- Holds a rubber-like sleeve that ends a steering pivot's travel; one stands at each end of the range.
- It hangs under a 3 mm steel plate with a 6.6 mm hole, which can be reached from above. The plate's underside is the datum.
- Sleeve: polyurethane, 12 mm bore, 26 mm outside, 16 mm long, touching the plate. It must not slide off.
- A steel arm sweeps past, from 6 to 31.5 mm below the plate, and may touch only the sleeve, even when that is squeezed by a few millimetres.
- Load: both drive wheels at peak torque in opposite directions push with 380 N, about 11 mm below the plate.
- Floor dust and damp.
- 800 a year.

A 12 mm shank fills the sleeve's bore over its 16 mm. Below it, a foot 2 mm thick keeps the sleeve on. The foot lies in the arm's path, so I hold it to 16 mm across: the sleeve then stands 5 mm proud of it.

The post is turned from free-cutting steel and zinc-plated. A 5 mm hole runs right through, and an M6 thread goes 12 mm deep from the top, for a screw through the plate.

The blow makes 380 × 11 = 4.2 N m at the plate. Round the thread the shank has 159 mm³, so it sees 26 MPa. Its 11 mm end face would tip about its rim if the screw clamped with less than 4,200 / 5.5 = 760 N. To keep the post from slipping in the 6.6 mm hole takes more: 380 / 0.15 = 2,500 N, at a friction of 0.15. An M6 of class 8.8 gives some 8,000 N at 10 N m.

The part in build123d (millimetres):

```python
"""Stop post. Carries the buffer that ends the pivot's travel; z = 0 is the plate's underside."""

from math import dist
from build123d import *

PITCH = {3: 0.5, 4: 0.7, 5: 0.8, 6: 1}
BUFFER_H = 16
STOP_D = 12
STOP_FOOT_D = 16
STOP_FOOT = 2
STOP_TAP = 12


def outline(plane, points):
    with BuildSketch(plane) as sketch:
        with BuildLine():
            Polyline(*points, close=True)
        make_face()
    return sketch.sketch


def stepped(outside, inside=()):
    """Half section of a turned piece from steps (diameter, from z, to z), each list in rising order."""
    corners = lambda steps: [(d / 2, z) for d, z0, z1 in steps for z in (z0, z1)]
    return outline(Plane.XZ, corners(outside) + corners(inside or [(0, outside[0][1], outside[-1][2])])[::-1])


def rims(builder, *circles_at):
    """The round edges about the z axis at the given (diameter, z)."""
    edges = builder.edges().filter_by(GeomType.CIRCLE)
    return [e for e in edges for d, z in circles_at if abs(2 * e.radius - d) < 1e-3 and dist(tuple(e.arc_center), (0, 0, z)) < 1e-3]


low = -BUFFER_H - STOP_FOOT
with BuildPart() as post:
    revolve(stepped([(STOP_FOOT_D, low, -BUFFER_H), (STOP_D, -BUFFER_H, 0)], [(6 - PITCH[6], low, -STOP_TAP), (6, -STOP_TAP, 0)]), Axis.Z)  # M6
    chamfer(rims(post, (STOP_D, 0), (STOP_FOOT_D, low)), 0.5)

result = post.part
```
